- One of four legs of a folding table. All distances are from its hinge axis, which is 528 mm above the floor.
- Hinge: an M8 bolt between two plates 30.6 mm apart, with a 0.8 mm washer on each side of the leg.
- Spread, the leg leans out 27 degrees and is stopped by a vertical steel face 12.7 mm inboard of the hinge, reaching from 3 mm below it to 51 mm above.
- Folded, it hangs about plumb in front of a post whose face is 18.1 mm inboard.
- A soft foot pushes on and holds the leg's end 4 mm off the floor. Two 6 mm pips snap into its sides 568 mm down.
- On the outer face, M6 screws hold a brace at 384 and 452 mm and a wheel bracket at 484 and 534 mm.
- Worst load: 435 N up at the foot, on a slippery floor.
- 40,000 a year, for damp workshops.

With no grip at the floor, the foot's 435 N acts 269 mm out from the hinge: 117 Nm. A rectangular tube, 28.6 x 20.6 mm with 1.9 mm walls, has about 1,020 mm³, so the stress is 115 MPa in S235. Its width fills the hinge plates less two washers and leaves a little for coating. Its half depth, 10.3 mm, lets it hang plumb beside the post.

It is stock tube, sawn and then mitred at both ends. The upper mitre is vertical when the leg is spread, so the walls themselves bear on the stop and no bracket is needed. The lower one lies level with the floor.

The 8.2 mm hinge hole runs through the side walls on the neutral axis, where it costs almost no strength. The 6.6 mm screw holes go right through front and back, so that nuts can sit behind. The pips catch in a 6.6 mm cross hole.

CAD program (FreeCAD, mm):

```python
"""Front leg."""

from math import cos, radians

import FreeCAD as App
import Part
from FreeCAD import Vector

INCH = 25.4
GAUGE_11 = 3.04
M6_HOLE = 6.6
PIVOT_HOLE = 8.2
SLEEVE = INCH * 9 / 8
HINGE_Y, HINGE_Z, SPLAY = 30, 528, 27
COS = cos(radians(SPLAY))
SEAT_T = GAUGE_11
SEAT_Y = SLEEVE / 2 + SEAT_T
LEG_W, LEG_D, LEG_WALL, LEG_TIP = INCH * 9 / 8, INCH * 13 / 16, 1.9, 47
FOOT_FLOOR = 4
FOOT_PIP_AT = 568
LEG_L = (HINGE_Z - FOOT_FLOOR) / COS
BRACE_AT = 418
BRACE_PITCH = 68
FORK_SCREWS = (484, 534)


def centred(pitch):
    return (-pitch / 2, pitch / 2)


BRACE_SCREWS = [BRACE_AT + d for d in centred(BRACE_PITCH)]
FRONT_LEG_HOLES = [*BRACE_SCREWS, *FORK_SCREWS]
# on the hinge line: z up the legs, -y outward
FRONT = App.Placement(Vector(0, -HINGE_Y, HINGE_Z), App.Rotation(Vector(1, 0, 0), -SPLAY))


def rounded_bar(w, h, radius, bottom, top):
    bar = Part.makeBox(w, h, top - bottom, Vector(-w / 2, -h / 2, bottom))
    corners = [e for e in bar.Edges if e.BoundBox.ZLength > (top - bottom) / 2]
    return bar.makeFillet(radius, corners)


def box_tube(w, h, wall, bottom, top):
    outer = rounded_bar(w, h, 1.5 * wall, bottom, top)
    inner = rounded_bar(w - 2 * wall, h - 2 * wall, 0.5 * wall, bottom, top)
    return outer.cut(inner)


stations = FRONT_LEG_HOLES

to_leg = FRONT.inverse()
tube = box_tube(LEG_W, LEG_D, LEG_WALL, -LEG_L - LEG_D, LEG_TIP)

# the room above the floor and outward of the seat
room = Part.makeBox(4 * LEG_W, HINGE_Z, 2 * HINGE_Z, Vector(-2 * LEG_W, -SEAT_Y - HINGE_Z, FOOT_FLOOR))
tube = tube.common(room.transformed(to_leg.toMatrix()))

holes = [
    Part.makeCylinder(PIVOT_HOLE / 2, 2 * LEG_W, Vector(-LEG_W, 0, 0), Vector(1, 0, 0)),
    Part.makeCylinder(M6_HOLE / 2, 2 * LEG_W, Vector(-LEG_W, 0, -FOOT_PIP_AT), Vector(1, 0, 0)),
]
for s in stations:
    holes.append(Part.makeCylinder(M6_HOLE / 2, 2 * LEG_D, Vector(0, -LEG_D, -s), Vector(0, 1, 0)))

result = tube.cut(holes)
Part.show(result)
```
